The shoulder of a robot arm is a drum 170 mm across, open at one end where the back of its drive and the cables lie. We need the closure. The datum is the drum's shoulder, where the closure's rim stops.

- The drum's seat is 166.3 mm in diameter and runs 12 mm out from the datum.
- An O-ring of 2.5 mm cord lies on a 163 mm groove floor, centred 8.9 mm out. It must be squeezed by about a fifth.
- Four M3 threads enter the seat radially, 4 mm out, at 25° above and below level on both sides.
- Cables reach 26 mm out from the datum, within 60 mm of the drum's axis.
- The next link swings past at 99 mm from that axis; screw heads must clear it too.
- Keeps out dust and drips; carries no arm load. Comes off for service.
- 60 a year.

This is a shallow round cup with no load, needed 60 times a year, so I spin it from 3003 sheet over a mandrel. The wall is 1.5 mm and the outside 170 mm, flush with the drum. That leaves a 167 mm bore: 0.35 mm of play a side on the seat, and 2 mm for the 2.5 mm cord, the fifth of squeeze asked for.

The free ring stands 0.5 mm a side over the bore and would be cut by a square rim. An 18° lead-in turned in the mouth opens it by 0.6 mm a side, so the cap rides up over the greased ring.

The cap is 29.4 mm deep. With 0.6 mm left at the datum, its inside end lies 28.5 mm out, 2.5 mm clear of the cables. An 18 mm outside radius suits the spinning and still leaves the end flat over the cables. Four 3.4 mm holes lie 3.4 mm from the rim. They cross the squeezed ring whenever the cap goes on or comes off, and square inside edges could nick it, so those edges have a 0.5 mm round. On the rim's side the lead-in cuts into the round and leaves a blunt edge. The shop blends that by hand, and polishes all four rounds smooth from inside.

The model, in CadQuery:

```python
"""Shoulder cap. z = 0 is the outside of its closed end, 30 mm out from the datum; the rim looks up, toward the drum."""

import math
import cadquery as cq

CLEAR = 3.4  # for the M3 cap screws
CAP_THICK, CAP_SEAT = 1.5, 12
CAP_GAP = 0.6  # behind the cap's rim
CAP_LEAD, CAP_LEAD_ANGLE = 0.6, 18  # the cap's mouth opens by more than the O-ring's squeeze of 0.5 a side, and rides up on the greased ring (ISO 3601-2)
CAP_HOLE_ROUND = 0.5  # inside the screw holes, which cross the squeezed O-ring; polished, and blended by hand into the lead-in

# housing
radius = 85
back = 62
cap_end = 92
cap_corner = 18
cap_screw_at = 25  # degrees from level, to each of four; the block leaves them free

cap_deep = cap_end - back - CAP_GAP
cap_screw_y = back + CAP_SEAT / 3
cap_screws = (cap_screw_at, 180 - cap_screw_at, 180 + cap_screw_at, -cap_screw_at)


def spokes(radius, z, angles):
    """Places on a cylinder, looking outward."""
    planes = []
    for a in angles:
        x, y = math.cos(math.radians(a)), math.sin(math.radians(a))
        planes.append(cq.Plane(origin=(radius * x, radius * y, z), xDir=(0, 0, -1), normal=(x, y, 0)))
    return planes


def cap_mouth():
    """The cut of the O-ring's lead-in as (r, z). Its cone runs on into the open bore, so that it cuts cleanly across the holes' rounds."""
    inside = radius - CAP_THICK
    return [(inside + CAP_LEAD, cap_deep),
            (inside - CAP_LEAD, cap_deep - 2 * CAP_LEAD / math.tan(math.radians(CAP_LEAD_ANGLE))),
            (inside - CAP_LEAD, cap_deep)]


cap = (
    cq.Workplane("XY")
    .circle(radius)
    .extrude(cap_deep)
    .edges("<Z")
    .fillet(cap_corner)
    .faces(">Z")
    .shell(-CAP_THICK)
)

for plane in spokes(radius, cap_end - cap_screw_y, cap_screws):
    cap = cap.cut(cq.Workplane(plane).workplane(offset=1).circle(CLEAR / 2).extrude(-(CAP_THICK + 2)))

# the holes' inside edges
cap = (
    cap.edges()
    .filter(lambda e: e.geomType() == "BSPLINE" and e.Length() < 4 * CLEAR
            and math.hypot(e.startPoint().x, e.startPoint().y) < radius - CAP_THICK / 2)
    .fillet(CAP_HOLE_ROUND)
)

mouth = cq.Workplane("XZ").polyline(cap_mouth()).close().revolve(360, (0, 0, 0), (0, 1, 0))

result = cap.cut(mouth)
```
